Please design the driven wheel for the first gear stage of a conveyor drum motor.

Its driving pinion is right-hand helical at 20 degrees: normal module 1, 11 teeth, profile shift +0.4. Centres are 31.93 mm apart and the reduction is about 4.5.

The wheel presses onto a 12.02 mm shaft seat, up to a shoulder. A 4 x 4 x 10 mm key stands 1.5 mm proud there. With the shaft pushed fully toward the shoulder side, the driving pinion spans from 0.5 mm behind the shoulder to 12.5 mm in front. A thrust washer, 26 mm across, also lies 12.5 mm in front; the wheel runs against it with 0.5 mm of end play.

A parallel 12 mm shaft turns 33.4 mm from the wheel's axis.

Torque is 9 N m at 390 rpm, both ways, and 36 N m in a jam. The oil may pass 100 °C. The price rules out ground tooth flanks. We need 1,000 a year.

Eleven teeth at about 4.5 to 1 call for 49, and (11 + 49) / 2 / cos 20° gives the 31.93 mm between centres. The wheel is therefore left-hand, with a profile shift of -0.4 to balance the pinion's +0.4. Its tips reach 53.1 mm, which leaves 33.4 - 26.55 - 6 = 0.85 mm to the neighbouring shaft.

I make it from 31CrMoV9, turned, broached, hobbed and nitrided. Nitriding keeps the teeth as they were cut, so the flanks need no grinding. Only the bore is ground.

A width of 12 mm leaves the 0.5 mm of end play, and the wheel stays within the pinion's 13 mm wherever it floats. Both faces are flat: one seats on the shoulder, the other runs on the washer.

The 12 mm bore gives 0.02 mm of press, and a 4 mm keyway runs right through. In a jam the key would take 36 N m / 6 mm = 6 kN if the press fit carried nothing. That needs a test.

The model, in build123d:

```python
"""First wheel."""

from math import acos, atan2, cos, degrees, pi, radians, sin, tan
from build123d import *

EDGE = 0.5
FIRST_KEY = (4, 4, 10, 2.5, 1.8)
FIRST_TEETH = (1, 49, -0.4, -20)
PRESSURE_ANGLE, ADDENDUM, BACKLASH = 20, 0.9, 0.06  # short tips keep a land over 0.4 modules; each gear's share of backlash
FIRST_W = 12
SMALL_NEEDLE = (12, 18, 12)
JOURNAL_D = SMALL_NEEDLE[0]


def polar(r, angle):
    return r * cos(radians(angle)), r * sin(radians(angle))


def pitch_r(teeth):
    return teeth[0] * teeth[1] / 2 / cos(radians(teeth[3]))


def tip_d(teeth):
    return round(2 * (pitch_r(teeth) + teeth[0] * (ADDENDUM + teeth[2])), 1)


def outline(z, *steps, inside=False):
    """A turned outline as (radius, z) points: steps of (diameter, end[, chamfer]) from z on, with each standing edge chamfered."""
    out, beyond = (-1, 1000) if inside else (1, 0)
    sizes, points = [beyond, *(step[0] for step in steps), beyond], []
    for before, after, (d, end, *edge) in zip(sizes, sizes[2:], steps):
        edge, = edge or [EDGE]
        first, last = (min(edge, max(out * (d - other) / 2, 0)) for other in (before, after))
        points += [(d / 2 - out * first, z), (d / 2, z + edge * (first > 0)), (d / 2, end - edge * (last > 0)), (d / 2 - out * last, end)]
        z = end
    return list(dict.fromkeys((round(r, 4), round(z, 4)) for r, z in points))


FIRST_WHEEL_OUT, FIRST_WHEEL_IN = outline(0, (tip_d(FIRST_TEETH), FIRST_W)), outline(0, (JOURNAL_D, FIRST_W), inside=True)


def turned(outside, inside=None, mode=Mode.ADD):
    """Revolves the section between two outlines, or between one and the axis."""
    with BuildSketch(Plane.XZ) as section:
        Polygon(*outside, *reversed(inside or [(0, outside[0][1]), (0, outside[-1][1])]), align=None)
    revolve(section.sketch, Axis.Z, mode=mode)


def twisted(face, z, length, angle):
    """A face drawn along z and turned as it goes; it stands unturned half way."""
    return Solid.extrude_linear_with_rotation(Pos(0, 0, z) * Rot(0, 0, -angle / 2) * face, (0, 0, z), (0, 0, length), angle)


def keyway(key, d, length):
    Box(d / 2 + key[4], key[0], length, align=(Align.MIN, Align.CENTER, Align.MIN), mode=Mode.SUBTRACT)


def flank(teeth, internal=False):
    """Radius and half angle along an involute tooth, from its root outward; for an internal gear, along a gap."""
    module, count, shift, helix = teeth
    slope, r = tan(radians(PRESSURE_ANGLE)), pitch_r(teeth)
    alpha = atan2(slope, cos(radians(helix)))
    base, root, top = r * cos(alpha), r + (shift - 1.25) * module, r + (shift + (1.25 if internal else 1)) * module
    thickness = 2 * r / count * (pi / 2 + 2 * shift * slope) + (BACKLASH if internal else -BACKLASH)
    start = max(base, root + 0.2 * module)
    radii = [start + (top - start) * (i / 5) ** 1.5 for i in range(6)]
    points = [(x, degrees(thickness / 2 / r + tan(alpha) - alpha - tan(acos(base / x)) + acos(base / x))) for x in radii]
    return [(root, points[0][1] + degrees(0.6 * (start - root) / root)), *points]


def cut_teeth(teeth, z, width, internal=False):
    """Cuts teeth into a blank. Half way along, a tooth, or an internal gear's gap, lies on +x."""
    side, step, helix = flank(teeth, internal), 360 / teeth[1], radians(teeth[3])
    with BuildSketch() as gaps:
        if not internal:
            Circle(tip_d(teeth))
        with BuildLine():
            for i in range(teeth[1]):
                rise, fall = ([polar(r, i * step + way * a) for r, a in side] for way in (-1, 1))
                Spline(rise[1:])
                Line(rise[-1], fall[-1])
                Spline(fall[:0:-1])
                Polyline(fall[1], fall[0], *[polar(r, (i + 1) * step - a) for r, a in side[:2]])
        make_face(mode=Mode.ADD if internal else Mode.SUBTRACT)
    if helix:
        run = width + 2 * EDGE
        add(twisted(gaps.face(), z - EDGE, run, degrees(run * tan(helix) / pitch_r(teeth))), mode=Mode.SUBTRACT)
    else:
        extrude(Pos(0, 0, z) * gaps.sketch, width, dir=(0, 0, 1), mode=Mode.SUBTRACT)


with BuildPart() as wheel:
    turned(FIRST_WHEEL_OUT, FIRST_WHEEL_IN)
    keyway(FIRST_KEY, JOURNAL_D, FIRST_W)
    cut_teeth(FIRST_TEETH, 0, FIRST_W)

result = wheel.part
```
